The underside of a parts feeder is open between the four arms of its cross-shaped frame. This guard closes one quarter. Sizes are from the machine's upright axis; heights are above the hall's floor.

- **Arms:** two, at right angles. Their sides stand 127 mm from their centrelines and reach down to 723 mm. Each side has M6 threads 250 and 600 mm out, at 756 mm. The frame is welded, so allow 1 mm each way.
- **Panels:** they form an octagon round the machine, with inner faces 690.5 mm from the axis and lower edges at 735 mm.
- **Above:** a brace crosses at 780 mm. The lowest turning part is at 878 mm, and no hand may reach it from below.
- **Lost caps:** 20 mm across and 12 mm high. They must not fall on the blower underneath, but dust may.
- **Hall:** dry; nobody stands on the guard.
- **Quantity:** 180 a year.

A closed sheet would collect dust, so the guard is perforated, and two things limit the holes. A cap 20 mm across can't pass a 19 mm hole whichever way it lies. For round holes up to 20 mm, the usual safety distance is 120 mm; with the sheet's top at 740 mm, the lowest turning part is 138 mm away.

The holes stand 27 mm apart in staggered rows, which leaves 8 mm between them and opens about 45% of the perforated field. The laser cuts them with the outline, from 2 mm stainless 304.

Two edges are folded up by 30 mm to lie against the arms. They stiffen the sheet and take the screws, in 8 mm holes that give M6 its 1 mm each way. Both flanges stop short of the inner corner, so they don't collide when folded. The outer edges end 686 mm from the axis, 4.5 mm inside the panels.

The part in FreeCAD (millimetres):

```python
"""Floor guard. Perforated quarter floor between two arms, which lie along x and y.
The machine's axis is z; z = 0 is the sheet's underside, 738 mm above the hall's floor."""

import math
import FreeCAD as App
import Part
from FreeCAD import Vector

POST_IN = 680
ARM_W = 254
ARM_T = 6
ARM_END = POST_IN - ARM_T
FLOOR_Z, FLOOR_T, FLOOR_EDGE, FLOOR_HOLE, FLOOR_PITCH = 738, 2, 686, 19, 27
FLOOR_SCREW_AT, FLOOR_SCREW_Z = (250, 600), 756
X, Y, Z = Vector(1, 0, 0), Vector(0, 1, 0), Vector(0, 0, 1)
WIDE_M6 = 8  # clearance where a sheet meets the welded frame


def sin(a):
    return math.sin(math.radians(a))


def cos(a):
    return math.cos(math.radians(a))


def tan(a):
    return math.tan(math.radians(a))


edge, corner, rows = ARM_W / 2 + 2 * FLOOR_T, FLOOR_EDGE * tan(22.5), FLOOR_PITCH * sin(60)
grid = [Vector(edge + 25 + FLOOR_PITCH * (i + j % 2 / 2), edge + 25 + rows * j, 0) for i in range(20) for j in range(23)]
holes = [p for p in grid if max(p.x, p.y, (p.x + p.y) * cos(45)) < FLOOR_EDGE - 22]

# Perforated floor
plan = [(edge, edge), (FLOOR_EDGE, edge), (FLOOR_EDGE, corner), (corner, FLOOR_EDGE), (edge, FLOOR_EDGE), (edge, edge)]
floor = Part.Face(Part.makePolygon([Vector(x, y, 0) for x, y in plan])).extrude(Z * FLOOR_T)
floor = floor.cut([Part.makeCylinder(FLOOR_HOLE / 2, FLOOR_T, p) for p in holes])


def section(y, z):
    """A point of the flange's section, at the flange's start."""
    return Vector(edge + 10, y, z)


# Flange along x, bent up about (edge, 2 * FLOOR_T) with inside radius FLOOR_T
inner, outer = FLOOR_T, 2 * FLOOR_T
a = section(edge + 2, 0)
b = section(edge, 0)
b_c = section(edge - outer * cos(45), outer - outer * sin(45))
c = section(edge - outer, outer)
d = section(edge - outer, 30)
e = section(edge - inner, 30)
f = section(edge - inner, outer)
f_g = section(edge - inner * cos(45), outer - inner * sin(45))
g = section(edge, FLOOR_T)
h = section(edge + 2, FLOOR_T)
profile = Part.Wire([
    Part.makeLine(a, b),
    Part.Arc(b, b_c, c).toShape(),
    Part.makeLine(c, d),
    Part.makeLine(d, e),
    Part.makeLine(e, f),
    Part.Arc(f, f_g, g).toShape(),
    Part.makeLine(g, h),
    Part.makeLine(h, a),
])
flange = Part.Face(profile).extrude(X * (ARM_END - 5 - (edge + 10)))
flange = flange.cut([
    Part.makeCylinder(WIDE_M6 / 2, FLOOR_T, Vector(at, ARM_W / 2, FLOOR_SCREW_Z - FLOOR_Z), Y)
    for at in FLOOR_SCREW_AT
])

# The flange along y is its mirror image across the diagonal
other_flange = flange.mirror(Vector(0, 0, 0), Vector(1, -1, 0))

result = floor.multiFuse([flange, other_flange]).removeSplitter()
Part.show(result)
```
